Three cables cross from a steered wheel to the vehicle's frame in a loose loop. A bought spacer clip must hold the loop's fixed end below the floor, and it needs something to sit on.

- Datum: the underside of the floor plate. The clip's axis lies 38 mm below it and points ahead, level.
- The clip stands on a round foot of 11 mm with an M6 thread, and its screw comes from behind.
- The cables run 22 mm ahead of the clip's seat.
- A cross member stands 43 mm behind the seat, and the screw must go in ahead of it.
- Allow 100 N in any direction, for a hand that pulls on the cables.
- Splashes of water and detergent; 400 a year.

A flat tab is enough. It is laser-cut from 6 mm S235, 20 mm wide and 48 mm long, and welded to the floor by its top edge before the frame is coated.

The cables lie 38 mm below the weld and 25 mm ahead of the tab's middle, so the worst pull of 100 N has a lever of 45 mm and gives 4.5 N m. A section of 20 x 6 mm holds that at 38 MPa, so it won't be bent by a careless hand.

The 6.6 mm hole clears the M6 screw, and the 20 mm width gives the clip's 11 mm foot a full seat. The tab ends 10 mm below the hole's centre, and its lower corners have an 8 mm radius so that no point digs into a cable that swings against them. The radius leaves the laser-cut edges themselves sharp, so they are broken by 0.5 mm all round before the tab is welded.

CAD program (OpenSCAD, mm):

```openscad
// Clip lug.
//
// The origin is the hole's centre on the clip's seat, 38 mm below the floor plate's underside; x points to the vehicle's left, y up and z ahead.

$fn = 96;
eps = 0.01;

CLEAR_6 = 6.6;  // ISO 273 medium
FLOOR_Z = 280;
FLOOR_T = 4;
UNDER_FLOOR = FLOOR_Z - FLOOR_T;
FORK_Z = 208;
FORK_T = 8;
LOOP_CLIP_H = 22;
CLIP_LUG_R = 10;
CORNER_R = 8;
LOOP_Z = FORK_Z + FORK_T + LOOP_CLIP_H;
LINK_T = 6;

module outline() {
    hull() {
        for (side = [-1, 1])
            translate([side * (CLIP_LUG_R - CORNER_R), CORNER_R - CLIP_LUG_R])
                circle(r = CORNER_R);
        translate([-CLIP_LUG_R, 0])
            square([2 * CLIP_LUG_R, UNDER_FLOOR - LOOP_Z]);
    }
}

module lug() {
    difference() {
        translate([0, 0, -LINK_T])
            linear_extrude(height = LINK_T)
                outline();
        translate([0, 0, -LINK_T - eps])
            cylinder(d = CLEAR_6, h = LINK_T + 2 * eps);
    }
}

lug();
```
